On a wheelchair used in the rain, this piece shields the parking brake from splashes and knocks, and comes off for service. From the brake's base upward, its round body is 61 mm across, with a plain rim for the first 7.5 mm; above that, switch terminals reach a radius of 32.3 mm and a screw head a height of 39.7 mm. An 18 mm wide release lever leaves sideways between heights 30.7 and 37.5 mm and swings 18 degrees, its outer end is a bent strip up to 13.2 mm wide that is already in place when this piece goes on, two leads of 1.4 mm leave opposite, and 10,000 sets are built a year.

The piece must pass over a bent lever and then close round the brake. A hard cap would have to be split; a rubber boot stretches. EPDM stands rain and sunlight.

The neck is 60.4 mm inside, 0.6 mm under the brake's body, and grips its plain rim. Outside it is 66 mm across before the cover swells to 70 mm, so a cable tie round it cannot slip off upward.

Above the neck the side wall grows from 1.7 to 2.2 mm, but is only 1 mm at the ends of the windows; the top is 2 mm. The room inside is 66 mm across, just clear of the switch terminals. At 42.5 mm high, the cover clears the screw head by about 0.8 mm.

One slot, 33 by 11 mm, lets the lever swing, and the lever is threaded through it first. A 5 mm hole opposite passes the leads. Two windows, 21 by 10 mm, open the sides. With these openings the cover sheds splashes but does not seal.

It is pressed between two halves that part through the windows, and stripped off its core.

The model, in build123d:

```python
"""Brake cover."""

from build123d import *

TUBE_Z = 32
TUBE_L = 100
SHIELD_T = 9
TUBE_END = TUBE_Z + TUBE_L
MOTOR_END = TUBE_END + SHIELD_T
BRAKE_FLANGE_T = 2.5
BRAKE_R = 30.5
CUP_Z = MOTOR_END + BRAKE_FLANGE_T
COVER_R, COVER_END, COVER_WALL, COVER_NECK, COVER_TIGHT = 35, 186, 2, 2.5, 0.3
WINDOW_Z = (157, 167)
WINDOW_W = 21
WINDOW_DEPTH = 3.9
COVER_SLOT_Z = (170.5, 181.5)
COVER_SLOT_Y = (-24, 9)
COVER_LEAD_Z = 179
SILL_T, SEAM_W, SEAM_H = 1, 0.6, 0.3  # wall at the ends of the windows; the cover's parting line
UP = (Align.CENTER, Align.CENTER, Align.MIN)


def section(corners, at=(0, 0)):
    """A half section through an upright axis, from corners (r, z) or (r, z, radius)."""
    with BuildSketch(Plane((*at, 0), (1, 0, 0), (0, -1, 0))) as sketch:
        Polygon(*[c[:2] for c in corners], align=None)
        for r, z, radius in (c for c in corners if len(c) == 3):
            fillet(sketch.vertices().sort_by_distance((r, z, 0))[0], radius)
    return sketch.sketch


def turn(corners, at=(0, 0), mode=Mode.ADD):
    revolve(section(corners, at), Axis((*at, 0), (0, 0, 1)), mode=mode)


COVER_L = COVER_END - CUP_Z
COVER_ROOM = [(0, 0), (BRAKE_R - COVER_TIGHT, 0), (BRAKE_R - COVER_TIGHT, 5.5), (COVER_R - COVER_WALL, 9), (COVER_R - COVER_WALL, COVER_L - COVER_WALL, 2.5), (0, COVER_L - COVER_WALL)]


def cover_room():
    high, floor = WINDOW_Z[1] - WINDOW_Z[0], COVER_R - WINDOW_DEPTH
    with BuildPart() as room:
        turn(COVER_ROOM)
        with Locations((0, 0, WINDOW_Z[0] - CUP_Z)):
            with GridLocations(WINDOW_W + 10, 2 * (floor - SILL_T) + 10, 2, 2), Locations((0, 0, -SILL_T)):
                Box(10, 10, high + 2 * SILL_T, align=UP, mode=Mode.SUBTRACT)  # backs the ends of the windows' recesses
            Box(WINDOW_W, 2 * floor, high, align=UP)  # opens the windows
    return room.part


neck = BRAKE_R + COVER_NECK
with BuildPart() as cover:
    turn([(0, 0), (neck, 0), (neck, 5, 2), (COVER_R - 0.3, 8, 4), (COVER_R + 0.3, COVER_L, 4.5), (0, COVER_L)])
    with BuildSketch(Plane.YZ):
        add(Plane.XZ.to_local_coords(section([(0, 8), (COVER_R - 0.4 + SEAM_H, 8), (COVER_R + 0.3 + SEAM_H, COVER_L + SEAM_H, 4.5 + SEAM_H), (0, COVER_L + SEAM_H)])))
        mirror(about=Plane.YZ)
    extrude(amount=SEAM_W / 2, both=True)
    add(cover_room(), mode=Mode.SUBTRACT)
    with Locations(*[(0, side * (COVER_R - WINDOW_DEPTH + 5), WINDOW_Z[0] - CUP_Z) for side in (1, -1)]):
        Box(2 * COVER_R, 10, WINDOW_Z[1] - WINDOW_Z[0], align=UP, mode=Mode.SUBTRACT)  # windows
    with Locations((0, COVER_SLOT_Y[0], COVER_SLOT_Z[0] - CUP_Z)):
        Box(2 * COVER_R, COVER_SLOT_Y[1] - COVER_SLOT_Y[0], COVER_SLOT_Z[1] - COVER_SLOT_Z[0], align=Align.MIN, mode=Mode.SUBTRACT)  # the lever swings here
    with Locations(Location((-COVER_R, 0, COVER_LEAD_Z - CUP_Z), (0, 90, 0))):
        Cylinder(2.5, 10, mode=Mode.SUBTRACT)  # for the brake's leads

result = cover.part
```
